This is the main member of a drone's left landing leg. Datum: x left of the centreline, y aft of the wing's leading edge, z up from the crankshaft.

- Upper end at (158, -272, -58). A round 14 mm end piece enters it by 12 mm, in line with the strut, which heads for (287, -119, -295).
- From there the foot runs straight aft at x 287, z -295.
- A 12 mm axle crosses the foot along x at y -27. The wheel's middle is at x 332.
- An 8 mm brace from (14, -61, -89) meets the foot at y -43.
- Two lugs, 2 mm thick, go round the foot at y -16 and 0.
- All these are joined to it for good.
- Landing nose up puts 770 N on the wheel: 747 N upward and 188 N forward. The lugs answer with 1,010 N down and 540 N outward at (289, -8, -275).
- Wet grass. 30 a year.

One bent tube joins the slanting strut to the level foot without a weld at the corner. S355 bends cold and welds to the axle, brace, lugs and end piece without heat treatment.

The tube is 16 x 1 mm. Landing bends it most at the brace: 1,010 x 35 - 747 x 16 = 23 N m upright and 540 x 35 + 188 x 45 = 27 N m sideways. Together 36 N m over 166 mm3 give 220 MPa. Holes, welds and twist need a proof load.

The bend turns 60.5 degrees at a radius of 32 mm, twice the diameter, which a mandrel bender manages in this wall. The foot ends at y 16, so both lugs sit on full tube.

The axle passes through both walls in 12.2 mm holes and is welded at each. The brace enters only the inner wall, through 8.2 mm. The upper bore is opened to 14.2 mm for the end piece.

CAD program (build123d, mm):

```python
"""Left front strut."""

import math
from collections import namedtuple
from build123d import *

X = Vector(1, 0, 0)
Y = Vector(0, 1, 0)
BASE = (Align.CENTER, Align.CENTER, Align.MIN)
SLIP = 0.2  # play in laser-cut and drilled holes
TANK_FRAME = (-50, 6)
WHEEL_AT = Vector(332, -27, -295)
BEAM_AT = Vector(146, -277, -31)
BEAM_FLAT = 3.5
KNEE, LEG_END, LEG_BEND_R = Vector(290, -107, WHEEL_AT.Z), 16, 32
Strut = namedtuple("Strut", "d wall end_d end_l socket")  # its tube, and the tapped end that is welded to it
FRONT_STRUT = Strut(16, 1, 14, 16, 12)
BRACE = Strut(8, 1, 10, 22, 6)
EYE_W = 14
END_MOUTH = 24
KEEL_T = 4
BRACE_EYE, BRACE_FOOT_Y = Vector(14, TANK_FRAME[0] - KEEL_T - EYE_W / 2, -89), -43
AXLE_D = 12


def frame(origin, z_dir, x_dir=None):
    return Location(Plane(origin, x_dir=x_dir, z_dir=z_dir))


FRONT_WAY = (KNEE - BEAM_AT).normalized()
BEAM_FACE = FRONT_WAY.cross(X).normalized()  # square to the strut and to x, forward and down
FRONT_EYE = BEAM_AT + BEAM_FACE * (BEAM_FLAT + EYE_W / 2)
STRUT_TOP = FRONT_EYE + FRONT_WAY * (END_MOUTH + FRONT_STRUT.end_l - FRONT_STRUT.socket)
LEG_CORNER = FRONT_EYE + FRONT_WAY * ((KNEE.Z - FRONT_EYE.Z) / FRONT_WAY.Z)
LEG_TURN = FRONT_WAY.get_angle(Y)
LEG_TANGENT = LEG_BEND_R * math.tan(math.radians(LEG_TURN / 2))
BRACE_FOOT, AXLE_FOOT = (Vector(LEG_CORNER.X, y, KNEE.Z) for y in (BRACE_FOOT_Y, WHEEL_AT.Y))
BRACE_WAY = (BRACE_FOOT - BRACE_EYE).normalized()
LEG_HOLES = [(BRACE_FOOT, -BRACE_WAY, BRACE.d + SLIP, False), (AXLE_FOOT, X, AXLE_D + SLIP, True)]


def tube(d, wall, length):
    with BuildPart() as length_of_tube:
        with BuildSketch():
            Circle(d / 2)
            Circle(d / 2 - wall, mode=Mode.SUBTRACT)
        extrude(amount=length)
    return length_of_tube.part


side = 1

bend_from, bend_to = LEG_CORNER - FRONT_WAY * LEG_TANGENT, LEG_CORNER + Y * LEG_TANGENT
with BuildPart() as strut:
    with Locations(frame(STRUT_TOP, FRONT_WAY, BEAM_FACE)):
        add(tube(FRONT_STRUT.d, FRONT_STRUT.wall, (bend_from - STRUT_TOP).length))
        Cylinder((FRONT_STRUT.end_d + SLIP) / 2, FRONT_STRUT.socket + 1, align=BASE, mode=Mode.SUBTRACT)  # drilled out for its end
    with BuildLine() as foot:
        TangentArc(bend_from, bend_to, tangent=FRONT_WAY)
        Line(bend_to, (bend_to.X, LEG_END, bend_to.Z))
    with BuildSketch(Plane(bend_from, x_dir=BEAM_FACE, z_dir=FRONT_WAY)):
        Circle(FRONT_STRUT.d / 2)
        Circle(FRONT_STRUT.d / 2 - FRONT_STRUT.wall, mode=Mode.SUBTRACT)
    sweep(path=foot.wire())
    for middle, way, d, through in LEG_HOLES:
        with Locations(frame(middle, way)):
            Cylinder(d / 2, 2 * FRONT_STRUT.d, align=Align.CENTER if through else BASE, mode=Mode.SUBTRACT)
    if side < 0:
        mirror(about=Plane.YZ, mode=Mode.REPLACE)

result = strut.part
```
